The upright that carries a buoy's lamp is screwed to the rim of a bought solar panel, whose wall is only 1.5 mm thick. One of these parts goes on each side of that wall, to spread the load. Inside, the rim is a channel 25.5 mm high between a lower flange and a shelf under the glass; outside stands the upright, a 25 mm square tube with a 2 mm wall. Two level M6 screws, 40 mm long and 6.5 mm above and below the channel's mid-height, pass through everything into a threaded block inside the tube, and need at least 9 mm of thread there. A 100 N pull on the upright puts 25 N m on the joint. It is outdoors; the yearly need is 120.

Alone, a 1.5 mm wall would dish under 25 N m. A stiff block on either side clamps it flat and carries the moment to the rim's flanges.

The same block does both jobs. Its face is 25 × 25: outside it matches the upright, and inside it fills the 25.5 mm channel with 0.25 to spare above and below, so it meets the flange and the shelf if it tilts by about 2.5°.

At 12 thick, the stack is 12 + 1.5 + 12 + 2 = 27.5, which leaves 12.5 mm of each 40 mm screw in the thread, twice its diameter.

Flat bar of 25 × 12 in 6063 already has two of the three sizes; one saw cut gives the third. Two 6.6 mm holes, 13 apart, pass the screws. It is tumbled and anodised like other outdoor aluminium.

CAD program (FreeCAD, mm):

```python
"""Post spacer. One on each side of the rim's thin wall; they lead the post's moment into the rim's two flanges"""

import FreeCAD as App
import Part
from FreeCAD import Vector

CLEAR = {3: 3.4, 4: 4.5, 5: 5.5, 6: 6.6}  # clearance holes
POST = 25
POST_SCREWS = (-6.5, 6.5)
SPACER_T = 12

part = Part.makeBox(SPACER_T, POST, POST, Vector(-SPACER_T / 2, -POST / 2, -POST / 2))
for z in POST_SCREWS:
    hole = Part.makeCylinder(CLEAR[6] / 2, SPACER_T + 2, Vector(-SPACER_T / 2 - 1, 0, z), Vector(1, 0, 0))
    part = part.cut(hole)

result = part
Part.show(result)
```
